Two pivoting jaws hold a plastic sprue, about 6 mm thick, warm and sometimes glass-filled. Datum: the jaw's pivot, in the mid-plane between two side plates 12.2 mm apart.

- Pivot pin: 4 mm, fixed in the plates.
- Spacer pin: 4 mm, also fixed in the plates, 7.3 mm inboard and 12.5 mm above the pivot. The jaw must swing clear of it.
- The jaws meet in a plane 7.3 mm inboard. Tips reach about 40 mm below the pivot.
- Drive: two links on a 4 mm pin, 10.7 mm outboard and 26.5 mm above the pivot with the jaws shut. The links are 1.9 mm thick; one lies 4.0 to 5.9 mm in front of the mid-plane, the other 2.0 to 3.9 mm behind it. They turn freely on the pin.
- The opposite jaw's links are the same, turned half round about the gripper's axis.
- Motion: 16.6 degrees, to open at least 20 mm at the tips.
- Load: 58 N at the tip.
- 800 a year.

Abrasive sprues and pin joints call for steel: C45, milled, with reamed holes and tips that can be hardened.

The jaw is a bent lever 12 mm thick, which leaves 0.1 mm to each side plate. A 12 mm wide arm runs from the pivot to the link pin. Below, a finger tapers from 7.5 to 5.5 mm and ends 39.5 mm under the pivot. At 16.6 degrees each tip moves about 11.6 mm, so the pair opens 23 mm. The spacer pin sets the arm's width: at 16.6 degrees the pin's centre lies 8.44 mm from the arm's centre line. A 13 mm arm would meet the pin at about 16.3 degrees, with the pair 22.8 mm open, and at 16.6 the two would overlap by 0.06 mm; 12 mm leaves 0.4 mm.

The gripping face stops 0.05 mm short of the middle. Four round flutes, 1 mm deep and 4.5 mm apart, bite into the sprue. At the top flute 58 N gives about 15 MPa.

The tail is stepped from both sides to 5.8 mm, off centre, so each link has 0.1 mm of play. As the links' layout repeats after half a turn, one part serves left and right. The pivot hole is 4.1 mm to run free; the link pin is pressed into 3.98 mm.

The part in CadQuery (millimetres):

```python
"""Jaw. The right jaw, from its pivot in the mid-plane: x outboard, y up, z to the front; its tail is stepped on both sides for the links.

JAW_PIVOT, JAW_TAIL and JAW_TIP are measured from a point on the gripper's axis, 329.5 above the pivot.
"""

import math

import cadquery as cq

TIGHT = 0.02
JAW_PIVOT, JAW_TAIL, JAW_TIP, JAW_T, JAW_R, JAW_END = (7.3, -329.5), (18, -303), -369, 12, 7, 5.5
DOWEL = 4
LINK_T = 1.9
LINK_GAP = 0.1
TANG_T = 3.8
TAIL_FRONT, TAIL_REAR = TANG_T / 2 + LINK_GAP + LINK_T, TANG_T / 2  # the tail's faces, so far in front of and behind the mid-plane; a link runs beside each
FLUTE_D, FLUTE_DEEP, FLUTE_PITCH, FLUTES = 4, 1, 4.5, 4  # on the jaws' faces


def block(x0, x1, y0, y1, z0, z1):
    center = ((x0 + x1) / 2, (y0 + y1) / 2, (z0 + z1) / 2)
    return cq.Workplane("XY", origin=center).box(abs(x1 - x0), abs(y1 - y0), abs(z1 - z0))


tail = cq.Vector(*JAW_TAIL) - cq.Vector(*JAW_PIVOT)
tip, face = JAW_TIP - JAW_PIVOT[1], 0.05 - JAW_PIVOT[0]
width = 2 * JAW_R - 2  # wide open, it passes the spacer pin by 0.4

arm = (
    cq.Workplane("XY")
    .center(tail.x / 2, tail.y / 2)
    .slot2D(tail.Length + width, width, math.degrees(math.atan2(tail.y, tail.x)))
    .extrude(JAW_T / 2, both=True)
)
part = (
    cq.Workplane("XY")
    .polyline([(face, -9), (face, tip), (face + JAW_END, tip), (face + JAW_END + 2, -12), (4, -3), (-5.5, -2)])
    .close()
    .extrude(JAW_T / 2, both=True)
    .union(arm)
)
part = (
    part.edges("|Z")
    .filter(lambda e: -13 < e.Center().y < -2 and face + 0.1 < e.Center().x < 5)
    .fillet(4)
)
part = (
    part.edges("|Z")
    .filter(lambda e: abs(e.Center().y - tip) < 0.01 and e.Center().x > face + 1)
    .fillet(2)
)

flutes = (
    cq.Workplane("XY")
    .pushPoints([(face + FLUTE_DEEP - FLUTE_D / 2, tip + FLUTE_PITCH * (k + 0.75)) for k in range(FLUTES)])
    .circle(FLUTE_D / 2)
    .extrude(JAW_T, both=True)
)
part = part.cut(flutes)

for floor, out in ((TAIL_FRONT, JAW_T), (-TAIL_REAR, -JAW_T)):
    part = part.cut(block(-2 * JAW_R, 3 * JAW_R, tail.y - 9, 2 * tail.y, floor, out))

result = (
    part.copyWorkplane(cq.Workplane("XY", origin=(0, 0, JAW_T / 2)))
    .pushPoints([(0, 0)])
    .hole(DOWEL + 0.1, JAW_T)
    .copyWorkplane(cq.Workplane("XY", origin=(0, 0, JAW_T / 2)))
    .pushPoints([(tail.x, tail.y)])
    .hole(DOWEL - TIGHT, JAW_T)
)
```
